This housing joins an arm's tube to a driven joint. Datum: joint axis, z = 0 at the face next to the motor housing, which is 52 mm across.

A fixed snout, 47.6 mm across, reaches in to z = 35. Its dust O-ring runs in a 48 mm bore at z = 6.5. The output hub ends at z = 35.5, with a 14 mm pilot 3 mm long. On a 21 mm circle it has two 3 mm dowels, square to the tube's direction, and four M3 threads 45° from them.

The tube, 32 × 1.5 mm, stands square to the axis at z = 26, its end 34 mm from the axis. It is bonded in, and an M3 set screw pins it through a 3.1 mm hole in its side, 41 mm from the axis and toward the cap. Five thin cores leave the hub's centre and must reach the tube without touching the snout. A nylon bush, 9 mm outside, 7.6 mm inside and 8 mm long, keeps them off the metal on the way. Beyond the hub goes a cable bridge, 11 mm high on two M2 screws 37 mm apart, then a 2.5 mm cap, 47.8 mm across.

Peak torque 11 N m. Outdoors. Ten a year.

The torque crosses a 3 mm wall at z = 35.5 to 38.5. Four M3 screws hold 4 × 2 kN × 0.15 × 10.5 mm = 12.6 N m by friction, above the 11 N m peak, and two reamed holes take the dowels.

Milled from a 6061 block, barrel and neck are one piece, and the bores stay true to each other. At ten a year a casting would need a pattern and the same boring. The barrel is 52 mm across and 52 long, with 2 mm of wall round 48 mm bores on both sides of the wall. The neck takes the tube 20 mm deep, with a threaded hole for a pin, and runs into the barrel with an 11 mm blend.

The neck's bore stops 27 mm from the axis, so 3 mm of floor covers the snout. The cores go round it through a 9 mm hole that slopes at 40° from the room behind the wall.

CAD program (FreeCAD, mm):

```python
"""Link housing."""

import FreeCAD as App
import Part
from FreeCAD import Vector
from math import cos, radians, sin, tan

DRIVER_SPAN = 37
TUBE_D = 32
PIN_H = 41
SEAM = 0.5
LINK_SEAT, NECK_FLOOR = 34, 27  # from a barrel's axis to the upper arm's tube, and to the floor of the neck's bore
LINK_WAY_Z, LINK_WAY_SLOPE, LINK_BUSH_L = 43.2, 40, 8  # the cables' way from a link housing's room over the snout into its neck
TEE_D, TEE_LENGTH, NECK_D, NECK_H, TAPER, BLEND = 52, 52, 36, 54, 2.5, 11  # a barrel with a neck at its middle
BIG_ROOM = 48
EDGE = 0.6
RIM = 0.9
SPLINE_SEAT = -1.5
NUT_L = 4.5
OUTPUT_PILOT = 14
LINK_WALL = 3
CABLE_HOLE = 9

# size 11, at shoulder and elbow
SPLINE_D, SPLINE_WIDTH = 40, 5
CUP_LENGTH = 17.2
ROLLER_WIDTH = 5
OUTPUT_PCD, OUTPUT_TURN = 21, 45
bore = SPLINE_D + 8  # that the snout reaches into
spline_z = SPLINE_SEAT - SPLINE_WIDTH
cup_z = spline_z - CUP_LENGTH
roller_z = cup_z - 2 - ROLLER_WIDTH
output_z = roller_z - NUT_L - 0.8

CLEAR = {3: 3.4}
BOND = 0.1
DOWEL = 3
DOWEL_PLAY = 0.02
PY = Vector(0, 1, 0)
NY = Vector(0, -1, 0)
PZ = Vector(0, 0, 1)
NZ = Vector(0, 0, -1)
TUBE_SOCKET = TUBE_D + BOND


def polar(r, angle):
    return r * cos(radians(angle)), r * sin(radians(angle))


def bolt_circle(pcd, count, z, start=0):
    return [Vector(*polar(pcd / 2, start + 360 * k / count), z) for k in range(count)]


def drilled(spots, along, d, depth, sink=0):
    """Tools for equal holes; sink: diameter of a countersink."""
    tools = []
    for at in spots:
        tools.append(Part.makeCylinder(d / 2, depth, at, along))
        if sink:
            tools.append(Part.makeCone(sink / 2, d / 2, (sink - d) / 2, at, along))
    return tools


def turned(points, centre, axis):
    """A solid of revolution from half its section."""
    return Part.Face(Part.makePolygon(points + points[:1])).revolve(centre, axis, 360)


def tee_body():
    """A barrel and a neck that runs into it with a blend."""
    middle = TEE_LENGTH / 2
    barrel = Part.makeCylinder(TEE_D / 2, TEE_LENGTH + 30, Vector(0, 0, -15))
    barrel.rotate(Vector(0, 0, 0), PZ, -90)
    neck = turned([
        Vector(0, 0, middle),
        Vector(0, NECK_H, middle),
        Vector(0, NECK_H, middle + NECK_D / 2),
        Vector(0, 0, middle + NECK_D / 2 + NECK_H * tan(radians(TAPER))),
    ], Vector(0, 0, middle), PY)
    body = barrel.fuse(neck)
    body = body.makeFillet(BLEND, [e for e in body.Edges if isinstance(e.Curve, Part.BSplineCurve)])

    r, reach = TEE_D / 2 - EDGE, 2 * NECK_H
    profile = [(0, 0), (r, 0), (r + RIM, RIM), (reach, RIM), (reach, TEE_LENGTH - RIM),
               (r + RIM, TEE_LENGTH - RIM), (r, TEE_LENGTH), (0, TEE_LENGTH)]
    return body.common(turned([Vector(x, 0, z) for x, z in profile], Vector(0, 0, 0), PZ))


def neck_holes():
    """The socket in a neck, and the bore under it."""
    top = Vector(0, NECK_H, TEE_LENGTH / 2)
    return (drilled([top], NY, TUBE_SOCKET, NECK_H - LINK_SEAT, TUBE_SOCKET + 0.8)
            + drilled([top], NY, TUBE_D - 2, NECK_H - NECK_FLOOR))


def pin_hole():
    r = NECK_D / 2 + (NECK_H - PIN_H) * tan(radians(TAPER)) + 0.3
    return drilled([Vector(0, PIN_H, TEE_LENGTH / 2 + r)], NZ, 3, r - TUBE_SOCKET / 2 + 0.3)


def link_way(along):
    """y and z of a point on the sloping way, so far beyond the wall of the link housing's room."""
    y, z = polar(along, -LINK_WAY_SLOPE)
    return BIG_ROOM / 2 + y, LINK_WAY_Z + z


def bulkhead_holes(z):
    """Holes in the wall that lies between a housing's two bores."""
    holes = drilled(bolt_circle(OUTPUT_PCD, 4, z, 45), NZ, CLEAR[3], LINK_WALL)
    holes += drilled([Vector(-DRIVER_SPAN / 2, 0, z), Vector(DRIVER_SPAN / 2, 0, z)], NZ, 2, LINK_WALL)
    return holes + drilled(bolt_circle(OUTPUT_PCD, 2, z, OUTPUT_TURN - 45), NZ, DOWEL + DOWEL_PLAY, LINK_WALL)


deep = -output_z - SEAM

housing = tee_body()
housing = housing.cut(
    drilled([Vector(0, 0, 0)], PZ, bore, deep, bore + 0.8)
    + drilled([Vector(0, 0, deep)], PZ, OUTPUT_PILOT, LINK_WALL, OUTPUT_PILOT + 0.6)
    + drilled([Vector(0, 0, TEE_LENGTH)], NZ, BIG_ROOM, TEE_LENGTH - deep - LINK_WALL, BIG_ROOM + 0.6)
).removeSplitter()

way = drilled([Vector(0, *link_way(-CABLE_HOLE / 2))], Vector(0, *polar(1, -LINK_WAY_SLOPE)),
              CABLE_HOLE, LINK_BUSH_L + CABLE_HOLE / 2 + 1.5)
housing = housing.cut(bulkhead_holes(deep + LINK_WALL) + neck_holes() + pin_hole() + way)

result = housing.removeSplitter()
Part.show(result)
```
